Design the rear cover of a motor inside a robot joint, which also holds the shaft's rear bearing. The datum is the rear face of the motor's case: 92 mm outside, 76 mm bore, four M3 threads at 42 mm radius at 60°, 120°, 240° and 300°, and an 8 mm lead notch at 90°.

The bearing, 25 × 37 × 7 mm, begins 1.5 mm inside the case and must float, with a 1 mm wave washer behind it. A 2 Nm brake seats 8 mm behind the datum on three M3 screws on a 63 mm circle, at 0°, 120° and 240°. Round the brake stands a board carrier with a 74 mm bore, its feet 6.5 mm behind the datum, screwed at 42 mm radius at 30°, 150°, 210° and 330°; heat from the electronics comes down these feet. Motor leads leave at the notch. 1,200 are needed yearly.

Almost everything here is round and on one axis, so it is turned from 6061-T6 bar, which also passes the carrier's heat on to the motor case.

One pilot, 0.01 mm over 76 mm, presses 1.5 mm into the case and keeps the rear bearing in line without play. The bearing's seat is 8 mm deep: 7 mm for the bearing and 1 mm for the washer. A 1.5 mm web with a 30.5 mm hole backs the washer and clears the shaft. On the other side a boss of Ø73.97 centres the carrier.

The flange between is 6.5 mm thick, enough thread for the carrier's M3 screws. The brake's threads run through the full 9.5 mm, though its 2 Nm is only 63 N at their radius. An 8 mm notch carries on from the one in the case, so the motor leads pass out without a sharp turn.

The model, in FreeCAD:

```python
"""Large end shield.

z runs rearward from the joint's output face, so the rear face of the motor's case lies at z = 90.
"""

import math
import FreeCAD as App
import Part
from FreeCAD import Vector

SLIP = 0.03
TIGHT = 0.01  # on the diameter of a pilot that is pressed in
LEAD = 0.5  # lead-in chamfer
CLEAR = {2: 2.4, 2.5: 2.9, 3: 3.4, 4: 4.5, 5: 5.5, 6: 6.6, 8: 9}


def polar(r, angle):
    return r * math.cos(math.radians(angle)), r * math.sin(math.radians(angle))


class Large:
    """Base, shoulder and elbow."""
    flange_t = 10
    spline_t, race_t, brim_t = 10, 22, 3
    motor_d = 92
    stator_d, stack = 76, 26
    bearing_d, bearing_w, web_d, shield_t = 37, 7, 30.5, 8
    brake_pcd, brake_start = 63, 0
    carrier_bore = 74


MOTOR_FLANGE_T = 5
WINDING = 4.5
SHIELD_PILOT = 1.5
PRELOAD_GAP = 1
NOTCH_W = 8
SHIELD_ANGLES = (60, 120, 240, 300)
LEG_ANGLES = (30, 150, 210, 330)

m = Large
# where each part begins along the axis
m.race_z = m.flange_t + m.spline_t
m.brim_z = m.race_z + m.race_t
m.motor_z = m.brim_z + m.brim_t
m.ledge_z = m.motor_z + MOTOR_FLANGE_T
m.wall_z = m.ledge_z + 1
m.stack_z = m.wall_z + WINDING + 1.5
m.rear_z = m.stack_z + m.stack + WINDING + 1
m.shield_z = m.rear_z + SHIELD_PILOT
m.brake_z = m.shield_z + m.shield_t
m.carrier_z = m.brake_z - SHIELD_PILOT
m.shield_r, m.lead_r = (m.stator_d + m.motor_d) / 4, m.stator_d / 2 + 2
m.shield_screws, m.legs = ([polar(m.shield_r, a) for a in angles] for angles in (SHIELD_ANGLES, LEG_ANGLES))


def circle_of(pcd, count, start):
    """Points of a bolt circle."""
    return [polar(pcd / 2, start + 360 * k / count) for k in range(count)]


def chamfered(profile):
    """Corners (r, z) of a half section; a third number breaks that corner."""
    points = []
    for before, corner, after in zip(profile[-1:] + profile[:-1], profile, profile[1:] + profile[:1]):
        if len(corner) == 2:
            points.append(corner)
            continue
        for other in (before, after):
            share = corner[2] / math.dist(corner[:2], other[:2])
            points.append(tuple(c + (o - c) * share for c, o in zip(corner[:2], other)))
    return points


def half_section(profile):
    points = [Vector(r, 0, z) for r, z in chamfered(profile)]
    return Part.Face(Part.makePolygon(points + points[:1]))


def lead_notch(m, z):
    """Round at its inner end and open at the rim."""
    r, rim = NOTCH_W / 2, m.motor_d / 2 + 1
    a, b = Vector(-r, rim, z), Vector(-r, m.lead_r, z)
    c, d = Vector(r, m.lead_r, z), Vector(r, rim, z)
    return Part.Face(Part.Wire([
        Part.LineSegment(a, b).toShape(),
        Part.Arc(b, Vector(0, m.lead_r - r, z), c).toShape(),
        Part.LineSegment(c, d).toShape(),
        Part.LineSegment(d, a).toShape(),
    ]))


def end_shield_profile(m):
    """One pilot is pressed into the motor housing; the other carries the brake and centres the board carrier."""
    floor, pilot, boss = m.rear_z + m.bearing_w + PRELOAD_GAP, (m.stator_d + TIGHT) / 2, (m.carrier_bore - SLIP) / 2
    return [(m.bearing_d / 2, m.rear_z, LEAD), (pilot, m.rear_z, LEAD), (pilot, m.shield_z), (m.motor_d / 2, m.shield_z, LEAD), (m.motor_d / 2, m.carrier_z, LEAD),
            (boss, m.carrier_z), (boss, m.brake_z, 0.3), (m.web_d / 2, m.brake_z, LEAD), (m.web_d / 2, floor), (m.bearing_d / 2, floor)]


def holes(points, r):
    return [Part.makeCylinder(r, m.brake_z - m.rear_z + 2, Vector(x, y, m.rear_z - 1)) for x, y in points]


shield = half_section(end_shield_profile(m)).revolve(Vector(0, 0, 0), Vector(0, 0, 1), 360)
shield = shield.cut(holes(m.shield_screws, CLEAR[3] / 2))
shield = shield.cut(holes(circle_of(m.brake_pcd, 3, m.brake_start) + m.legs, 1.5))
shield = shield.cut(lead_notch(m, m.rear_z - 1).extrude(Vector(0, 0, m.brake_z - m.rear_z + 2)))

result = shield.removeSplitter()
Part.show(result)
```
